At each end of a gantry loader's portal a cross frame joins two corner posts. Design the piece that ends this frame and bolts it to a post. Heights are from the post's lower end, sideways sizes from its middle.

The post's face is flat and 203.2 wide. M16 through-bolts come out of it at ±76, at heights 594 and 772, and take nuts on your side. M12 threads lie behind clearance holes at ±60, at heights 1,295 and 1,505. The frame's two level beams, 203.2 wide and 101.6 high, meet your part at heights 683 and 1,401.4. Sideways braking pushes or pulls each beam with up to 8.5 kN. The frame arrives as one piece and is lifted in between the posts. Yearly need: 24.

One plate takes both beams, so the frame keeps its beam spacing and goes in as a unit. It is laser-cut from 9.53 mm S235, 228 wide and 1,000 high, from height 540 to 1,540.

The width leaves 12.4 mm beside each beam for the fillet weld. Each beam has a row of two bolts above it and a row below, so its pull isn't levered over one row: at 8.5 kN each bolt has about 2.1 kN. The lower four holes are 17.5 mm, for the post's M16 through-bolts, which go in once the frame stands between the posts. The upper four are 13.5 mm, for M12 screws. The nearest M16 row stands 38 mm from the beam's face, which leaves room for a nut 24 mm across flats.

The part in FreeCAD (millimetres):

```python
"""End plate."""

import FreeCAD as App
import Part
from FreeCAD import Vector

T10 = 9.53
CLEAR = {5: 5.5, 6: 6.6, 8: 9, 10: 11, 12: 13.5, 16: 17.5, 20: 22, 24: 26}  # ISO 273
LEG_BOLTS = [(x, 60 + 178 * row) for row in range(5) for x in (-76, 76)]  # from the post's lower end
END_PLATE = (228, 1000)
END_PLATE_UP = 540
END_BOLTS = [(x, z) for x in (-60, 60) for z in (1295, 1505)]


def holes(diameter, points, depth):
    """Round holes to cut from a plate."""
    return [Part.makeCylinder(diameter / 2, depth, Vector(x, y, 0)) for x, y in points]


def plate(thickness, outline, *patterns):
    """A flat piece: outline is (x0, x1, y0, y1); each pattern is (diameter, centres)."""
    x0, x1, y0, y1 = outline
    part = Part.makeBox(x1 - x0, y1 - y0, thickness, Vector(x0, y0, 0))
    for diameter, points in patterns:
        part = part.cut(holes(diameter, points, thickness))
    return part


width, height = END_PLATE

result = plate(T10, (-width / 2, width / 2, END_PLATE_UP, END_PLATE_UP + height), (CLEAR[16], LEG_BOLTS[-4:]), (CLEAR[12], END_BOLTS))
Part.show(result)
```
